- Heights are from the face under the head, with the thread pointing up.
- The screw fixes a soft suction cup to a robot's holder and carries its air, at -0.6 bar, through a way at least 2.5 mm wide.
- Holder: M6 x 1 port, 5 mm deep, countersunk to 6.75 mm at most. Its flat face is at 6.0 when the screw is tight, and must stop the screw there.
- Cup, before tightening: pocket 11 mm across with its roof at 0.9; below, a 45 degree ledge narrows from 11 mm at -1.6 to a 9.6 mm throat at -2.3. The neck's bore is 7.5 mm and must seal on the screw.
- A rubber collar under the holder, 1.4 mm high, flares to 8 mm; don't pinch it. Round it, between the cup's neck and the holder, lies a steel washer 1.4 mm thick.
- Fitted through the throat with a hand tool from the head's side, to 1 N m; 9.6 N pull in use.
- Wiped down; no copper alloys.
- 20,000 a year.

Copper alloys are barred and the piece is round, so it is turned from stainless 303 bar, which cuts freely.

The 11 mm head fills the pocket's width, and its 0.4 mm chamfer lies on the ledge. Its upper edge is rounded where it bears on the rubber. The 7.8 mm barrel is 0.3 mm over the neck's bore and seals there. Its last 1.8 mm is 7.4 mm across, to clear the collar, and its end at 6.0 mm is the stop.

At 1 N m the thread pulls about 830 N. The stop's ring outside the countersink is 7.2 mm², so it sees 115 N/mm².

One 3 mm hexagon runs right through for both key and air, over a 3.1 mm drilled hole. A 4 mm hexagon would nearly break through the 4.7 mm threading relief; this one leaves 0.6 mm at the corners. The relief carries 90 N/mm² in tension. The tip ends at 10.2 mm, 4.2 mm into the port.

CAD program (CadQuery, mm):

```python
"""Hollow screw. The origin is the middle of the face under the head; the thread points up."""

from math import ceil, cos, radians, tan
import cadquery as cq

CUP_H = 19
SEAT_T = 5.6  # the rubber between the pocket's roof and the washer
LEAD_SLOPE = 15  # of the lead-ins on collar and barrel, from the axis
THREAD_D = 6  # ISO 261 M6 x 1, 6g, right-handed, into the holder
PITCH = 1
THREAD_ROOT_D = 4.8
THREAD_ROOT_W = 0.2
THREAD_ANGLE = 60
THREAD_START = 0.4  # from the tip to the middle of the first groove
RELIEF_D = 4.7
RELIEF_W = 1  # room for the threading tool before the barrel
RELIEF_SLOPE = 20
TIP_D = 4.6
KEY_AF = 3  # ISO 2936 hexagon key
KEY_PLAY = 0.05
HEX_AF = KEY_AF + KEY_PLAY  # the socket runs right through as the air passage
PILOT_D = 3.1  # drilled before broaching
SINK_D = 3.9
BARREL_D = 7.8
STOP_D = 7.4  # the barrel's end: it takes the tightening on the holder's face, round an M6 port countersunk to 6.75 at most
NOSE_L = 1.8  # the barrel keeps that diameter through the collar, and leaves it room to bulge
DRAW = 1.9  # tightening draws the screw up so far to that stop
SQUEEZE = 1  # the last of that draw, with the head on the pocket's roof: 18% of the seat
HEAD_D = 11
HEAD_H = 2
CHAMFER = 0.4  # of the head, where it lies on the pocket's ledge
HEAD_R = 0.4  # its root, and the edge that bears on the rubber
WASHER_T = 1.4
HEIGHT = 22.7


def lead_length(wide_d, narrow_d):
    """The length of a lead-in between two diameters."""
    return (wide_d - narrow_d) / 2 / tan(radians(LEAD_SLOPE))


SEAT_Z = CUP_H - SEAT_T
SCREW_Z = SEAT_Z + SQUEEZE - DRAW  # the head's bearing face, unmounted
SHANK_L = HEIGHT - SCREW_Z
BARREL_L = SEAT_T + WASHER_T - SQUEEZE
BARREL_LEAD = lead_length(BARREL_D, STOP_D)
THREAD_L = SHANK_L - BARREL_L - RELIEF_W


def thread_groove():
    """One turn of the thread's groove, rising from z = 0."""
    root, over = THREAD_ROOT_D / 2, (THREAD_D + PITCH / 10) / 2
    half = THREAD_ROOT_W / 2 + (over - root) * tan(radians(THREAD_ANGLE / 2))
    helix = cq.Workplane(obj=cq.Wire.makeHelix(PITCH, PITCH, root))
    return (
        cq.Workplane("XZ")
        .polyline([(root, -THREAD_ROOT_W / 2), (over, -half), (over, half), (root, THREAD_ROOT_W / 2)])
        .close()
        .sweep(helix, isFrenet=True)
    )


groove = thread_groove()
head_r, barrel_r, thread_r, relief_r = HEAD_D / 2, BARREL_D / 2, THREAD_D / 2, RELIEF_D / 2
sink, tip = (SINK_D - PILOT_D) / 2, (THREAD_D - TIP_D) / 2
run_out = (thread_r - relief_r) * tan(radians(RELIEF_SLOPE))
screw = (
    cq.Workplane("XZ")
    .moveTo(PILOT_D / 2, -HEAD_H + sink)
    .lineTo(SINK_D / 2, -HEAD_H)
    .lineTo(head_r - CHAMFER, -HEAD_H)
    .lineTo(head_r, -HEAD_H + CHAMFER)
    .lineTo(head_r, -HEAD_R)
    .tangentArcPoint((head_r - HEAD_R, 0), relative=False)
    .lineTo(barrel_r + HEAD_R, 0)
    .tangentArcPoint((barrel_r, HEAD_R), relative=False)
    .lineTo(barrel_r, BARREL_L - NOSE_L - BARREL_LEAD)
    .lineTo(STOP_D / 2, BARREL_L - NOSE_L)
    .lineTo(STOP_D / 2, BARREL_L)
    .lineTo(relief_r, BARREL_L)
    .lineTo(relief_r, BARREL_L + RELIEF_W)
    .lineTo(thread_r, BARREL_L + RELIEF_W + run_out)
    .lineTo(thread_r, SHANK_L - tip)
    .lineTo(TIP_D / 2, SHANK_L)
    .lineTo(SINK_D / 2, SHANK_L)
    .lineTo(PILOT_D / 2, SHANK_L - sink)
    .close()
    .revolve(360, (0, 0, 0), (0, 1, 0))
)
for turn in range(ceil(THREAD_L / PITCH)):
    screw = screw.cut(groove.translate((0, 0, SHANK_L - THREAD_START - turn * PITCH)))
socket = (
    cq.Workplane("XY")
    .workplane(offset=-HEAD_H)
    .polygon(6, HEX_AF / cos(radians(30)))
    .extrude(HEAD_H + SHANK_L)
)

result = screw.cut(socket)
```
